We need the cross wall that takes the thrust of a crawler's track tensioner into its welded frame. Take the tensioner's axis as datum. The frame's side walls are 87 mm to either side of it, and the deck's underside is 74.3 mm above it; the outboard top corner has an inside bend radius of 12 mm. All three plates are 8 mm structural steel.

The tensioner's piston bears on the front face with a head of 70 mm. Behind the head a 36 mm stub enters the wall, straight for 22 mm and then tapering over another 16 mm. It has one flat, 13 mm from the axis on the outboard side, and must not turn, because a grease valve on the piston has to keep facing outboard. Thrust reaches 69 kN when a stone jams the track. Below the axis there is 125 mm of room. Mud and water get in. 400 a year.

The wall has to carry 69 kN across a 174 mm gap and stop the piston from turning. A flat plate does both, laser-cut from 25 mm S355, which welds readily to the frame.

It is 140 mm deep and welded to both walls and the deck. Taken as a strip with free ends and the load at its centre, the moment is 69,000 × 174 / 4 = 3.0 kN m. Beside the hole 103 mm of depth remains, which gives 280 MPa, below yield; the welded ends and the wide head reduce it further.

The hole is the stub's own shape with 0.4 mm of play: 36.8 mm across, with a flat 13.4 mm from the axis. It therefore keys the piston with no extra piece. Both top corners are cut off by 12 mm, which clears the bend.

The part in build123d (millimetres):

```python
"""Bulkhead."""

import math
from build123d import *

PITCH = 114
SHOE_T = 6
GROUSER_H = 18
RAIL = 32
FOOT = 30
PIN_Z = FOOT + SHOE_T + GROUSER_H
TREAD_R = 159.4
IDLER_R = math.hypot(TREAD_R + RAIL, PITCH / 2)
IDLER_Z = PIN_Z + IDLER_R
FRAME_TOP = 376
FRAME_HALF, WALL, BEND_R = 95, 8, 12
INSIDE = FRAME_HALF - WALL
BULKHEAD_T = 25
BULKHEAD_DEPTH = 140
TENSION_RISE = 40
PISTON_HEAD = (70, 35)
PISTON_STUB = (36, 22)
STUB_FLAT = 13
STUB_PLAY = 0.4
TENSION_Z = IDLER_Z + TENSION_RISE


def outline(*corners, on=Plane.XZ):
    """A closed sketch. A corner's third number chamfers it, or rounds it if it is negative."""
    with BuildSketch() as sketch:
        Polygon(*[corner[:2] for corner in corners], align=None)
        for u, v, size in (corner for corner in corners if len(corner) == 3):
            vertex = sketch.vertices().sort_by_distance((u, v))[0]
            chamfer(vertex, size) if size > 0 else fillet(vertex, -size)
    return on * sketch.sketch


def web_outline(depth):
    """A plate across the inside of the frame, about the tensioner's axis; X points down."""
    top, half = TENSION_Z - FRAME_TOP + WALL, INSIDE
    return outline((top, -half, BEND_R), (top + depth, -half), (top + depth, half), (top, half, BEND_R), on=Plane.XY)


with BuildPart() as plate:
    extrude(web_outline(BULKHEAD_DEPTH), BULKHEAD_T, dir=(0, 0, 1))
    with BuildSketch():
        Circle(PISTON_STUB[0] / 2 + STUB_PLAY)
        with Locations((0, -STUB_FLAT - STUB_PLAY)):
            Rectangle(PISTON_HEAD[0], PISTON_HEAD[0], align=(Align.CENTER, Align.MAX), mode=Mode.SUBTRACT)
    extrude(amount=BULKHEAD_T, mode=Mode.SUBTRACT)

result = plate.part
```
